- An upright that carries one end of a picnic table's top.
- Datum: the post's axis at ground level; "outer" means towards the table's end.
- Below: it stands on a steel cross member 40 mm wide, top face 75 mm up. Gas enters through a 6 mm hole on the axis.
- Above: a folded steel angle runs across the table. Its flange rests on the head, underside 736 mm up; its web lies against the outer side, 20 mm from the axis. Inside fold radius 5 mm.
- Inner side: a 50 mm square tube butts on, centred 565 mm up. It has its own vents.
- Bolts with 24 mm washers hang through the flange, 38 mm inward of the axis.
- Loads: 1,200 N down, 256 mm off the axis across the table; or a 500 N shove along it, 731 mm up.
- Outdoors; no opening to the rain. 400 a year.

Bending across the table is the heavier regular load, so the tube's deep side faces that way: S235, 70 x 40 x 3 mm. The offset weight gives 307 Nm, or 29 MPa in bending. A shove taken by this post alone gives 500 N x 656 mm = 328 Nm on the weaker axis, or 42 MPa. Yield is 235 MPa.

The 40 mm width brings the outer face to the angle's web and leaves 6 mm between the inner face and the washers. The 70 mm face gives the square tube 10 mm on each side for its weld.

The post is sawn square to 661 mm. A 5 mm, 45-degree bevel on the outer edge of the head clears the angle's fold; a sharp edge would foul it and hold the head off the flange. One 6 mm hole in the inner wall, 490 mm above the post's foot, passes weld gas into the square tube, which then covers it.

The part in OpenSCAD (millimetres):

```openscad
// Post. The angle's web lies on its +x side, the square tube on its -x side. z = 0 is the post's foot, 75 mm above the ground.

$fn = 96;

TOP_Z = 775;
PLANK_T = 34;
TUBE_D = 70;
TUBE_W = 40;
TUBE_R = 6;
WALL = 3;
STRETCHER_Z = 565;
VENT_D = 6;
ANGLE_T = 5;
FOLD_R = 5;
RELIEF = FOLD_R; // bevel on the post's head, which clears the fold
FOOT_T = 5;
TOP_UNDER = TOP_Z - PLANK_T;
POST_Z = FOOT_T + TUBE_D;
POST_L = TOP_UNDER - ANGLE_T - POST_Z;
POST_VENT_Z = STRETCHER_Z - POST_Z;
eps = 0.01;

module rounded_rect(width, height, r) {
    offset(r = r)
        square([width - 2 * r, height - 2 * r], center = true);
}

module tube(width, height, length) {
    difference() {
        linear_extrude(length)
            rounded_rect(width, height, TUBE_R);
        translate([0, 0, -eps])
            linear_extrude(length + 2 * eps)
                rounded_rect(width - 2 * WALL, height - 2 * WALL, TUBE_R - WALL);
    }
}

// Cuts the edge of a tube's head on its +x or -x side.
module relief(head_z, side) {
    x = TUBE_W / 2;
    rotate([90, 0, 0])
        linear_extrude(2 * TUBE_D, center = true)
            polygon([
                [side * (x + RELIEF), head_z - 2 * RELIEF],
                [side * (x + RELIEF), head_z + RELIEF],
                [side * (x - 2 * RELIEF), head_z + RELIEF]
            ]);
}

// vent into the square tube
module vent() {
    translate([0, 0, POST_VENT_Z])
        rotate([0, -90, 0])
            cylinder(d = VENT_D, h = TUBE_W);
}

module post() {
    difference() {
        tube(TUBE_W, TUBE_D, POST_L);
        relief(POST_L, 1);
        vent();
    }
}

post();
```
